- Closes the back of a robot hand's palm over motors, leads and small circuit boards. It comes off for service.
- Datum: the arm flange's centre lies at (0, 11, 1); x across, y to the back, z up (mm).
- Palm wall: rear face at y = 19, 100 wide, top at z = 75.5. It has a tab at each side, outer face at x = ±47.9, with 1.3 pilot holes at y = 21.7, z = 50, 59 and 68.
- Controller housing: a rim 2 high, from z = 29, stands inside the cover's lower edge.
- The thumb's motors reach back to y = 49.4 near x = -9, at z = 56.
- A programming socket at x = 14 needs an opening 13 wide up to z = 31.
- Handling loads only; dry lab; visible from outside. 20 a year.

The cover carries nothing, so it can be a thin shell, and 20 a year rule out a mould. It is printed in PA12 with a 1.8 mm wall and painted, because it shows.

The thumb's motors set the depth. With the back at y = 52.5 the inner face lies at 50.7, which leaves them 1.3 mm. Nothing behind the wall's top edge needs full height, so the roof slopes from z = 75.5 down to 68. The rear corners have a 30 mm radius and the roof's edge 3.5 mm.

Front and bottom are open, so the shell slides on from behind and its lower edge closes over the housing's rim. Three countersunk 1.8 mm holes in each side meet the palm's tabs, and their screw heads lie flush. A notch in the lower edge, 13 mm wide and 2 mm high, takes the socket's opening up to z = 31 in the cover. The housing's rim stands 0.3 mm behind the notch, and left whole it would end the way to the socket at z = 29, 2 mm short. The notch therefore needs its match in the housing, and I ask the housing's designer for it: a cut 13 mm wide, from x = 7.5 to 20.5 and z = 29 to 31, right through the rim and the rear wall.

The model, in build123d:

```python
"""Back cover."""

import functools
from build123d import *

SMALL_CLEAR = 1.8
BACK = 19
FOOT = -66.5
PALM_Z = 32
PALM_HALF = 50
KNUCKLE_Z = PALM_Z + 110
WALL_TOP = KNUCKLE_Z + FOOT
COVER_SCREW_Y = 21.7
COVER_SCREWS = (50, 59, 68)
COVER_BACK, COVER_R, COVER_FOOT, COVER_LOW, COVER_EDGE, COVER_WALL = 52.5, 30, 29, 68, 3.5, 1.8
PORT_X, PORT_W, PORT_Z = 14, 13, (23, 31)
ADD, CUT = Mode.ADD, Mode.SUBTRACT
LOW = (Align.CENTER, Align.CENTER, Align.MIN)
X = Vector(1, 0, 0)


def outline(*points, mode=ADD):
    area = sum(a[0] * b[1] - a[1] * b[0] for a, b in zip(points, points[1:] + points[:1]))
    Polygon(*(points if area > 0 else points[::-1]), align=None, mode=mode)


def brick(xs, ys, zs, mode=ADD):
    with Locations((min(xs), min(ys), min(zs))):
        Box(*(abs(b - a) for a, b in (xs, ys, zs)), align=Align.MIN, mode=mode)


def peg(at, along, d, length, mode=ADD):
    with Locations(Plane(at, z_dir=along)):
        Cylinder(d / 2, length, align=LOW, mode=mode)


def bore(at, along, d, length):
    peg(at, along, d, length, CUT)


def countersink(at, along, d, hole):
    with Locations(Plane(at, z_dir=along)):
        Cone(d / 2, hole / 2, (d - hole) / 2, align=LOW, mode=CUT)


def cover_plan(inset, front):
    with BuildSketch() as plan:
        outline((inset - PALM_HALF, front), (PALM_HALF - inset, front), (PALM_HALF - inset, COVER_BACK - inset), (inset - PALM_HALF, COVER_BACK - inset))
        fillet(plan.vertices().group_by(Axis.Y)[-1], COVER_R - inset)
    return plan.sketch


def cover_body(inset):
    roof = Plane((0, BACK, WALL_TOP), x_dir=X, z_dir=(0, WALL_TOP - COVER_LOW, COVER_BACK - BACK)).offset(-inset)
    plan = cover_plan(inset, BACK)
    with BuildPart() as body:
        extrude(Pos(0, 0, COVER_FOOT) * plan, WALL_TOP - COVER_FOOT + 1)
        split(bisect_by=roof, keep=Keep.BOTTOM)
        fillet(body.faces().sort_by(Axis.Z)[-1].edges().filter_by(lambda e: e.center().Y > BACK + 0.1), COVER_EDGE - inset)
    return body.part


@functools.cache
def make_back_cover():
    outside, inside = cover_body(0), cover_body(COVER_WALL)
    with BuildPart() as cover:
        add(outside)
        add(inside, mode=CUT)
        brick((PORT_X - PORT_W / 2, PORT_X + PORT_W / 2), (COVER_BACK - 3 * COVER_WALL, COVER_BACK), PORT_Z, CUT)
        for s in (-1, 1):
            for z in COVER_SCREWS:
                bore((s * PALM_HALF, COVER_SCREW_Y, z), X * -s, SMALL_CLEAR, 3)
                countersink((s * PALM_HALF, COVER_SCREW_Y, z), X * -s, 3.2, SMALL_CLEAR)
    return cover.part


result = make_back_cover()
```
